- Two of these hold a 10 kg battery down in a drone; the user turns them by hand, in gloves.
- Datum: the pivot, at deck level.
- Pivot: a 5 mm shoulder screw, 8 mm long, with a light wave washer under its head.
- The battery's ledge is 3 mm thick and lies on the deck. Its straight edge is 13 mm from the pivot, and the wall of the battery's lid rises behind it, 24 mm from the pivot. It must be held when shut and free to lift after a quarter turn.
- A ball plunger stands 8 mm from the pivot, a quarter turn clockwise from the ledge as seen from above: sleeve 5 mm across, top 3 mm above the deck, with a 4 mm ball that rises 1 mm more.
- Upward load in a 2 g jolt: 100 N each.
- Dust, spray and sun. 40,000 a year.

Shut, the latch must cover the ledge; open, it must clear an edge only 13 mm away. A disc of 12 mm radius with one wing reaching 22 mm does both: 9 mm of overlap, or 1 mm of clearance.

I mould it in PA6-GF30, so that grip, stops and detents cost no extra parts.

- A 10 mm hub stands on the deck and carries the plate 0.2 mm above the ledge, so it turns freely.
- The plate is 4.2 mm thick. 100 N acting 12.5 mm beyond the hub bends it with about 20 MPa.
- An upright rib on the wing gives finger and thumb a hold, and shows which way the latch points.
- Underneath, two dimples 90° apart take the ball at each end of the turn. Two short ribs meet the plunger's sleeve there, so the plunger is also the stop.

The part in FreeCAD (millimetres):

```python
"""Turn latch, drawn shut. At each end of its quarter turn, a rib meets the ball plunger's sleeve and the ball drops into a dimple.
The origin is on the pivot's axis at the plate's underside, 3.2 mm above the deck. The ledge lies toward -x, the plunger toward +y."""

import math
import FreeCAD as App
import Part
from FreeCAD import Vector

Z = Vector(0, 0, 1)
DRAFT = 1
SHELF_T = 3
BUTTON_TURN = 90
BUTTON_D = 24
DETENT_R = 8
DETENT_D = 5
DETENT_BALL = 4
DETENT_LIFT = 1


def outline(points, z, inset=0):
    """A counterclockwise polygon at height z, drawn in by inset; a point's third number is its corner's radius."""
    flat = [Vector(p[0], p[1], z) for p in points]
    corners = []
    for i, p in enumerate(flat):
        radius = points[i][2] if len(points[i]) > 2 else 0
        before = (p - flat[i - 1]).normalize()
        after = (flat[(i + 1) % len(flat)] - p).normalize()
        n1, n2 = Z.cross(before), Z.cross(after)
        inward = (n1 + n2) * (1 / (1 + n1.dot(n2)))
        if radius:
            centre = p + inward * radius
            r = radius - inset
            middle = centre - (n1 + n2).normalize() * r
            corners.append([centre - n1 * r, middle, centre - n2 * r])
        else:
            corners.append([p + inward * inset])
    edges = []
    for corner, following in zip(corners, corners[1:] + corners[:1]):
        if len(corner) == 3:
            edges.append(Part.Arc(*corner).toShape())
        edges.append(Part.LineSegment(corner[-1], following[0]).toShape())
    return Part.Wire(edges)


def span(x0, x1, y0, y1, r=0):
    return [(x0, y0, r), (x1, y0, r), (x1, y1, r), (x0, y1, r)]


def pad(points, z0, z1, slope):
    """Extrudes an outline from z0 to z1, narrowing by slope degrees of draft."""
    inset = abs(z1 - z0) * math.tan(math.radians(slope))
    return Part.makeLoft([outline(points, z0), outline(points, z1, inset)], True, True)


BUTTON_T, BUTTON_GAP = 4.2, 0.2
BUTTON_LIFT = SHELF_T + BUTTON_GAP

wing = [(-22, -7, 3), (0, -10), (0, 10), (-22, 7, 3)]
rib = (-DETENT_D / 2 - 2, -DETENT_D / 2)
slope = math.tan(math.radians(2))

# The cones are turned so that their seams lie inside the wing and a rib
disc = Part.makeCone(BUTTON_D / 2, BUTTON_D / 2 - BUTTON_T * slope, BUTTON_T)
disc.rotate(Vector(0, 0, 0), Z, 180)
peg = Part.makeCone(5 - BUTTON_LIFT * slope, 5, BUTTON_LIFT, Vector(0, 0, -BUTTON_LIFT))
peg.rotate(Vector(0, 0, 0), Z, 135)

latch = disc.fuse(pad(wing, 0, BUTTON_T, 2)).removeSplitter()
grip = pad(span(-20.5, -8, -1.6, 1.6, 1.2), 1, 17, DRAFT)  # for finger and thumb
stops = [pad(stop, 0, -BUTTON_LIFT, DRAFT) for stop in (span(*rib, 1.5, 11), span(1.5, 11, *rib))]
latch = latch.multiFuse([grip, peg] + stops).removeSplitter()

latch = latch.cut(Part.makeCylinder(5.2 / 2, BUTTON_LIFT + BUTTON_T, Vector(0, 0, -BUTTON_LIFT)))
for angle in (0, BUTTON_TURN):
    a = math.radians(angle)
    at = Vector(DETENT_R * math.cos(a), DETENT_R * math.sin(a), DETENT_LIFT - DETENT_BALL / 2 - BUTTON_GAP)
    latch = latch.cut(Part.makeSphere(DETENT_BALL / 2, at))

result = latch.removeSplitter()
Part.show(result)
```
